A small DC motor in a toy needs its first gear. The motor turns at up to 14,400 rpm, both ways, and gives about 1.9 mN m at stall. Its shaft is 1.5 mm in diameter, with a flat 0.5 mm from the centre that runs 4.2 mm up from the tip. Measured from the tip toward the motor, the mating wheel lies from 0.5 to 3.0 mm and can float 0.3 mm further up. That wheel is nylon, with 34 teeth of module 0.5, a 20 degree pressure angle and a profile shift of −0.3; its axis is 11.5 mm away. A fixed post stands 0.5 mm beyond the shaft's tip. The gear goes on by hand press, tip first, after the motor is mounted. It runs greased under a cover. Yearly need: 60,000.

Module 0.5 at 11.5 mm leaves 12 teeth for this gear. So few would be undercut at 20 degrees unless shifted by at least 1 − 6 × sin² 20° = 0.298, so the shift is +0.3, which also matches the wheel's −0.3.

The load is small, 1.9 mN m / 3 mm = 0.6 N on a tooth, but the teeth run at 4.5 m/s. Acetal slides well on nylon and keeps its size, and moulding gives teeth and bore in one shot.

The gear is 3.2 mm long, from the shaft's tip to 0.2 mm past the wheel's resting place. The bore is a D, 0.05 mm under the shaft's size, so it grips, while the flat carries the torque. A cone at the motor end leads the shaft in. Should the gear creep, the post stops it after 0.5 mm. Between bore and tooth roots 1.8 mm of wall remain.

CAD program (CadQuery, mm):

```python
"""Pinion."""

import math
import cadquery as cq


def sin(angle):
    return math.sin(math.radians(angle))


def cos(angle):
    return math.cos(math.radians(angle))


def tan(angle):
    return math.tan(math.radians(angle))


def polar(radius, angle, centre=(0, 0)):
    return centre[0] + radius * cos(angle), centre[1] + radius * sin(angle)


LEAD_IN = 0.3
STAGES = ((0.5, 12, 34, 0.3), (0.5, 12, 38, 0.3), (0.5, 12, 40, 0.3), (0.7, 12, 48, 0.3))  # module, pinion, wheel, the pinion's shift
PRESSURE_ANGLE, ADDENDUM, DEDENDUM, BACKLASH = 20, 1, 1.25, 0.16  # in modules; contact ratio 1.5, and over 1.1 with all play
MOTOR_SHAFT_D = 1.5
MOTOR_FLAT = 0.5
PINION_FACE = 3.2
PINION_PRESS = 0.05


def d_section(d, flat):
    """A round with one flat, so far from its centre."""
    half = math.sqrt((d / 2) ** 2 - flat**2)
    return cq.Workplane("XY").moveTo(flat, half).threePointArc((-d / 2, 0), (flat, -half)).close()


def teeth(module, count, shift):
    """An involute spur outline with round roots and a tooth on +X."""
    pitch = module * count / 2
    base, tip, root = pitch * cos(PRESSURE_ANGLE), pitch + (ADDENDUM + shift) * module, pitch - (DEDENDUM - shift) * module
    thickness = module * (math.pi / 2 + 2 * shift * tan(PRESSURE_ANGLE) - BACKLASH / 2)

    def half_angle(radius):
        roll = math.acos(min(base / radius, 1))
        return math.degrees(thickness / (2 * pitch) + tan(PRESSURE_ANGLE) - (math.tan(roll) - roll)) - PRESSURE_ANGLE

    foot = root + 0.25 * module
    radii = (foot, (max(base, foot) + tip) / 2, tip)
    outline = cq.Workplane("XY").moveTo(*polar(foot, -half_angle(foot)))
    for k in range(count):
        at, step = 360 * k / count, 360 / count
        rising, falling = ([polar(r, at + side * half_angle(r)) for r in radii] for side in (-1, 1))
        outline = (
            outline.threePointArc(rising[1], rising[2])
            .lineTo(*falling[2])
            .threePointArc(falling[1], falling[0])
            .threePointArc(polar(root, at + step / 2), polar(foot, at + step - half_angle(foot)))
        )
    return outline.close()


module, count, _, shift = STAGES[0]
bore = d_section(MOTOR_SHAFT_D - PINION_PRESS, MOTOR_FLAT - PINION_PRESS / 2).extrude(PINION_FACE)
lead_in = (
    cq.Workplane("XZ")
    .polyline([
        (0, PINION_FACE - 2 * LEAD_IN),
        (MOTOR_FLAT - 0.1, PINION_FACE - 2 * LEAD_IN),
        (MOTOR_SHAFT_D / 2 + LEAD_IN, PINION_FACE),
        (0, PINION_FACE),
    ])
    .close()
    .revolve(360, (0, 0, 0), (0, 1, 0))
)
pinion = teeth(module, count, shift).extrude(PINION_FACE).cut(bore).cut(lead_in)

result = pinion
```
